A castor on our transport cart hangs under the nose of an upright steel beam. Your part is what joins the two.

Datum is the castor's swivel axis. The castor comes from below with a 60 x 60 mm top plate and M6 screws on a 48 x 48 mm pattern; there is no room to hold a nut from above. The beam is a plate 4 mm thick, standing on edge with its middle 3 mm to one side of the swivel axis. It has a tab 24 mm long and 3.5 mm deep, centred fore and aft on that axis, which points down into your part. 34 mm behind the axis the beam steps down below your part, which can reach no further back than that.

The castor carries up to 165 N. Its wheel trails 23 mm and may point any way, so the load can act 26 mm sideways of the beam. The beam exists as a left and a right one, and one design should do for both. Indoors, 600 a year.

What loads this pad is the castor swinging sideways: 165 N x 26 mm = 4.3 N m, bending it about the beam. I take 4 mm S235, the beam's own sheet, so both can be cut together. Beside the slot 44 mm of the width is left, and 4,300 / (44 x 4² / 6) makes about 37 MPa.

It is a 68 mm square with 8 mm corners, 4 mm larger than the castor's plate on every side. The laser cuts everything, and there is nothing to bend.

Since no spanner reaches the top, the four holes are 8.7 mm, for M6 clinch nuts; the castor is then screwed on from below. A slot of 24.2 x 4.2 mm, 3 mm off the middle, takes the beam's tab and sets the pad for welding. The hole pattern is symmetrical, so the pad turned half round fits the other side.

The part in OpenSCAD (millimetres):

```openscad
// Castor pad. Welded under the carrier's nose, on its tab; it serves either side, turned round.

$fn = 96;

TAB_PLAY = 0.2;  // between a laser-cut tab and its slot
CLINCH_HOLE = 8.7;  // M6
CASTOR_X = 165;
CASTOR_HOLES = 48;
TRACK = 370;
WHEEL_WIDE = 32;
SHOULDER = 9;
MOTOR_X = TRACK / 2 - WHEEL_WIDE / 2 - SHOULDER;
CARRIER_SHEET = 4;
CASTOR_PAD = 68;
CASTOR_PAD_CORNER = 8;
CASTOR_PAD_TAB = [24, 3.5];
CARRIER_X = MOTOR_X + CARRIER_SHEET / 2;

module pad() {
    linear_extrude(CARRIER_SHEET)
        difference() {
            offset(r = CASTOR_PAD_CORNER)
                square(CASTOR_PAD - 2 * CASTOR_PAD_CORNER, center = true);
            for (x = [-1, 1], y = [-1, 1])
                translate([x, y] * CASTOR_HOLES / 2)
                    circle(d = CLINCH_HOLE);
            translate([CARRIER_X - CASTOR_X, 0])
                square([CARRIER_SHEET + TAB_PLAY, CASTOR_PAD_TAB[0] + TAB_PLAY], center = true);
        }
}

pad();
```
